- First gear of a toy's drive, on the motor shaft.
- Datum: free end of the shaft, measured toward the motor.
- Shaft: 0.8 mm, with a flat 2.4 mm long that leaves 0.65 mm across.
- It drives a nylon wheel of 32 teeth: module 0.3, 20 degrees, profile shifted in by 0.4 module, 10.06 mm over the tips. The wheel lies between 0.65 and 2.05 mm, and the shafts are 6.0 mm apart.
- The stage must reduce 4 to 1.
- Case walls stand 0.5 mm beyond the shaft's end and at 2.25 mm.
- 12,000 rpm; 0.14 mN m when the motor stalls.
- 200,000 a year, at the price of a toy.

Four to one against 32 teeth means 8 teeth, and so few come out thin at the root. I shift the profile out by 0.4 module, which thickens each tooth at the pitch circle from 0.44 to 0.53 mm. The tips reach 3.16 mm across and the root is 1.8 mm, so about 0.5 mm of wall stays round the shaft.

Stalled, a tooth carries only 0.14/1.2 = 0.12 N. Strength is not the issue; filling the mould is. Nylon flows into teeth this small.

The bore is 0.79 mm, a light press that only centres the gear. A press tight enough to drive could split so thin a ring, so a flat 1.7 mm long inside the bore carries the torque. The case walls keep the pinion from walking off. It is 2.0 mm long and covers practically the whole wheel.

The part in build123d (millimetres):

```python
"""Pinion."""

import functools
import math
from build123d import *

MODULE, PINION_TEETH, WHEEL_TEETH, SHIFT, BACKLASH = 0.3, 8, 32, 0.4, 0.06
PINION_TIP_R, WHEEL_TIP_R, TIP_GAP = 1.58, 5.03, 0.07  # long teeth: contact ratio 1.2 with all play taken up, 1.0 at centres 0.15 too wide
CENTRES = MODULE * (PINION_TEETH + WHEEL_TEETH) / 2
PINION_W = 2.0
SHAFT_D = 0.8
SHAFT_FLAT = 0.15


def polar(radius, degrees):
    return radius * math.cos(math.radians(degrees)), radius * math.sin(math.radians(degrees))


def slope(degrees):
    return math.tan(math.radians(degrees))


@functools.cache
def gear_outline(teeth):
    """Involute teeth of 20 degrees, the first on the x axis. The pinions are shifted out and the wheels in."""
    shift = SHIFT if teeth == PINION_TEETH else -SHIFT
    pitch = MODULE * teeth / 2
    tip, other = (PINION_TIP_R, WHEEL_TIP_R) if teeth == PINION_TEETH else (WHEEL_TIP_R, PINION_TIP_R)
    base, root = pitch * math.cos(math.radians(20)), CENTRES - other - TIP_GAP
    involute = lambda r: math.tan(a := math.acos(min(base / r, 1))) - a
    thick = MODULE * (math.pi / 2 + 2 * shift * slope(20)) - BACKLASH / 2
    half = lambda r: math.degrees(thick / (2 * pitch) + involute(pitch) - involute(r))
    with BuildSketch() as tooth:
        with BuildLine():
            for way in (-1, 1):
                ThreePointArc(*(polar(r, way * half(r)) for r in (base, (base + tip) / 2, tip)))
            ThreePointArc(*(polar(tip, way * half(tip)) for way in (-1, 0, 1)))
            Polyline(polar(base, half(base)), polar(0.9 * root, half(base)), polar(0.9 * root, -half(base)), polar(base, -half(base)))
        make_face()
    with BuildSketch() as outline:
        Circle(root)
        with PolarLocations(0, teeth):
            add(tooth.sketch)
    return outline.sketch


def bore(d, z0, z1, lead=0.12):
    """A hole along z with a lead-in at each end."""
    with BuildPart() as part:
        with BuildSketch(Plane.XZ):
            Polygon((0, z0), (d / 2 + lead, z0), (d / 2, z0 + lead), (d / 2, z1 - lead), (d / 2 + lead, z1), (0, z1), align=None)
        revolve(axis=Axis.Z)
    return part.part


with BuildPart() as part:
    extrude(gear_outline(PINION_TEETH), PINION_W, dir=(0, 0, 1))
    add(bore(SHAFT_D - 0.01, 0, PINION_W), mode=Mode.SUBTRACT)
    # the light press only centres it: a flat carries the torque, and the walls of the case keep it on the shaft
    with Locations((0, SHAFT_D / 2 - SHAFT_FLAT, 0)):
        Box(SHAFT_D, 0.3, PINION_W - 0.3, align=(Align.CENTER, Align.MIN, Align.MIN))

result = part.part
```
